- Skeleton of a robot's hand, for left and right.
- Datum: the wrist motor's disc. x runs toward the fingers, z out of the back of the hand, y across.
- Disc: four M3 threads on a 17 mm circle, at y and z ±6, and a 9.9 mm spigot, 3 high, through which a lead with a 7 mm plug arrives.
- Finger servo: flat underside at z = 17, from x = 40 on, 30 wide, M3 threads at x = 48, y ±8. Its socket faces the wrist at z = 27.
- The fingers' link turns on a 2 mm pin at x = 69.8, z = 22.3; its outer face is at y = 23.1.
- Thumb: a 4 mm steel foot below the servo's seat, M3 threads at (41, 20.9) and (49.7, 24.7), on the other side for the other hand.
- Two plastic shells must be held, one from each side.
- Load: a 100 N pull along the hand, up to 40 mm from the servo's seat.
- 2,000 a year.

Almost everything wants a flat face at z = 17 and one square foot at the wrist, so a bent sheet does it: 3 mm aluminium 5052-H32, laser cut. Press tools wouldn't pay at 2,000 a year.

The foot is screwed to the disc and centred on its spigot. The leg is 42 mm wide and runs under the finger servo. A 9 mm hole lets the plug through to the servo's side. Here, beside the palm's threads, only about 30 mm of width is left. The pull makes 100 × 40 = 4,000 N mm, and 4,000 / 45 = 89 MPa, about half of yield.

Farther on, the leg widens to 60 mm. Both wings have the thumb's holes, so one part serves either hand. A small ear is bent up beside the fingers and carries the link's pin; its hole is reamed to 1.98 mm, so that the pin stays tight.

Two clearance holes at x = 15 take the back shell's screws, and two M3 threads at x = 30 take the palm's.

The part in build123d (millimetres):

```python
"""Hand frame."""

import math
from build123d import *

CUT = Mode.SUBTRACT
CLEAR = {2: 2.4, 3: 3.4, 4: 4.5, 5: 5.5, 6: 6.6, 12: 12.5}
REAM = 0.02
SHEET, STEEL, PLAY = 3, 4, 0.2  # this part's sheet; the thumb's steel foot; the play between neighbouring parts
FINGER_SERVO = (10, 32, 15, 17)
HORN_PCD = 17
SPIGOT = 10
KNUCKLE = (72, 27)
FINGER_CRANKS = (5.2, 245), (5.5, 135)  # radius and angle of the link's two pins, from the knuckle and from the fingers' middle joint
LINK, FINGER_PIN, FINGER_SHEET = (5, 1.5), (2, 8), 2
THUMB_ROOT = (48, 24, 14)
THUMB_TIP = (124, 58, -6)
CORE_SCREWS = [(-16, 0), (-6.5, 0)]
HAND_BOSSES, HAND_WELLS, HAND_HOLES = [(15, -15), (15, 15)], [(30, -12), (30, 12)], [(48, -8), (48, 8)]
FRONT = Rot(90, 0, 0)  # x toward the fingers, y out of the back of the hand, z across, toward -y
SIDE = Plane.YZ.location  # x across, toward +y; y out of the back of the hand, z toward the fingers


def polar(r, angle):
    return r * math.cos(math.radians(angle)), r * math.sin(math.radians(angle))


def circle_of(pcd, count, first=45):
    return [polar(pcd / 2, first + 360 * k / count) for k in range(count)]


def outline(corners, z=0, grow=0):
    """A closed wire through corners (x, y) or (x, y, radius), moved outward by grow."""
    points = [Vector(c[0], c[1], z) for c in corners]
    hand = math.copysign(1, sum(a.cross(b).Z for a, b in zip(points, points[1:] + points[:1])))
    stations = []
    for k, p in enumerate(points):
        a, b = (p - points[k - 1]).normalized(), (points[(k + 1) % len(points)] - p).normalized()
        turn = math.atan2(a.cross(b).Z, a.dot(b))
        p = p + Vector(a.Y + b.Y, -a.X - b.X) * (hand * grow / (1 + a.dot(b)))
        r = corners[k][2] + grow * hand * math.copysign(1, turn) if len(corners[k]) > 2 and corners[k][2] else 0
        reach = r * math.tan(abs(turn) / 2)
        stations.append((p - a * reach, p + (b - a).normalized() * r * (1 / math.cos(turn / 2) - 1), p + b * reach) if r else (p, p, p))
    edges = []
    for (start, middle, end), following in zip(stations, stations[1:] + stations[:1]):
        if (end - start).length > 1e-6:
            edges.append(Edge.make_three_point_arc(start, middle, end))
        if (following[0] - end).length > 1e-6:
            edges.append(Edge.make_line(end, following[0]))
    return Wire(edges)


def prism(corners, z0, z1, draft=0, grow=0):
    """An outline drawn from z0 to z1; it widens on the way by the draft angle."""
    if not draft:
        return Solid.extrude(Face(outline(corners, z0, grow)), (0, 0, z1 - z0))
    return Solid.make_loft([outline(corners, z0, grow), outline(corners, z1, grow + abs(z1 - z0) * math.tan(math.radians(draft)))], ruled=True)


def peg(d, z0, z1, x=0, y=0, draft=0):
    """A round of diameter d at z0; it widens toward z1 by the draft angle."""
    plane, h = Plane((x, y, z0), x_dir=(1, 0, 0), z_dir=(0, 0, z1 - z0)), abs(z1 - z0)
    return Solid.make_cone(d / 2, d / 2 + h * math.tan(math.radians(draft)), h, plane) if draft else Solid.make_cylinder(d / 2, h, plane)


def holes(d, places, z0=-50, z1=50):
    return [peg(d, z0, z1, x, y) for x, y in places]


def strip(line, t, radius=1):
    """The section of bent sheet along its middle line, with an inside radius of so many thicknesses."""
    points, sides = [Vector(*p) for p in line], []
    for hand in (1, -1):
        side = []
        for k, p in enumerate(points):
            a = (p - points[k - 1] if k else points[1] - p).normalized()
            b = (points[k + 1] - p).normalized() if k + 1 < len(points) else a
            q, turn = p + Vector(a.Y + b.Y, -a.X - b.X) * (hand * t / 2 / (1 + a.dot(b))), a.cross(b).Z * hand
            side.append((q.X, q.Y, 0 if abs(turn) < 1e-6 else (radius + 1) * t if turn > 0 else radius * t))
        sides.append(side)
    return Face(outline(sides[0] + sides[1][::-1]))


def spots(place, points):
    return [tuple((place * Pos(*p)).position)[:2] for p in points]


ALONG = Rot(0, 90, 0)  # z toward the fingers, x toward the palm, y across
HORN = circle_of(HORN_PCD, 4)
HAND_LEG = KNUCKLE[1] - FINGER_SERVO[0]  # the face that the finger servo lies on
ANCHOR, CRANK = (polar(*crank) for crank in FINGER_CRANKS)  # the link's pins, from the knuckle and from the middle joint
FORK_SIDES = -FINGER_SERVO[3], FINGER_SERVO[3] + PLAY  # inner faces of the knuckle fork; outside it lie the tip core, the link and the hand frame's ear
TIP_SIDES = FORK_SIDES[0] - FINGER_SHEET - PLAY, FORK_SIDES[1] + FINGER_SHEET + PLAY
LINK_Y = TIP_SIDES[1] + FINGER_SHEET + PLAY
EAR_Y = LINK_Y + LINK[1] + PLAY
THUMB_WAY = Vector(THUMB_TIP) - Vector(THUMB_ROOT)


def core_place(s):
    """On the hand: the bend of the thumb's core, under the frame, with x toward the thumb."""
    x, y, z = Vector(THUMB_ROOT) + THUMB_WAY * ((HAND_LEG - SHEET - STEEL / 2 - THUMB_ROOT[2]) / THUMB_WAY.Z)
    return Pos(x, -s * y, z) * Rot(0, 0, math.degrees(math.atan2(-s * THUMB_WAY.Y, THUMB_WAY.X)))


z, end, root, (x, high), r = HAND_LEG - SHEET / 2, 54, (55.5, 63), (KNUCKLE[0] + ANCHOR[0], KNUCKLE[1] + ANCHOR[1]), LINK[0] / 2
y, bent = EAR_Y + SHEET / 2, HAND_LEG + SHEET
ear = [(root[0], bent), (root[1], bent), (x + r, high - r, r - 0.1), (x + r, high + r, r - 0.1), (root[1] + 1, high + r, 1), (root[1] - 1, bent + 10, 1), (root[0], bent + 10, 1)]
with BuildPart() as p:
    extrude(FRONT * strip([(SHEET / 2, -14), (SHEET / 2, z), (end, z)], SHEET), 21, both=True)
    add(prism([(28, -21), (44, -30, 5), (end, -30, 4), (end, 30, 4), (44, 30, 5), (28, 21)], HAND_LEG - SHEET, HAND_LEG))  # either wing takes a thumb
    add(prism([(end, 0), (root[1], 9, 3), (root[1], y - 6), (end, y - 6)], HAND_LEG - SHEET, HAND_LEG))
    extrude(Pos(root[0], 0) * SIDE * strip([(y - 7, z), (y, z), (y, bent + 1)], SHEET), root[1] - root[0], dir=(1, 0, 0))
    add(FRONT * prism(ear, -EAR_Y, -EAR_Y - SHEET))  # it anchors the fingers' link
    add(FRONT * peg(FINGER_PIN[0] - REAM, -EAR_Y + 1, -40, x, high), mode=CUT)
    add(holes(CLEAR[3], HAND_BOSSES + HAND_HOLES + [q for s in (1, -1) for q in spots(core_place(s), CORE_SCREWS)]) + holes(3, HAND_WELLS) + [peg(9, 0, 30, 27)], mode=CUT)
    add([ALONG * h for h in [peg(SPIGOT + 0.1, -1, 4), *holes(CLEAR[3], HORN, -1, 4)]], mode=CUT)

result = p.part
```
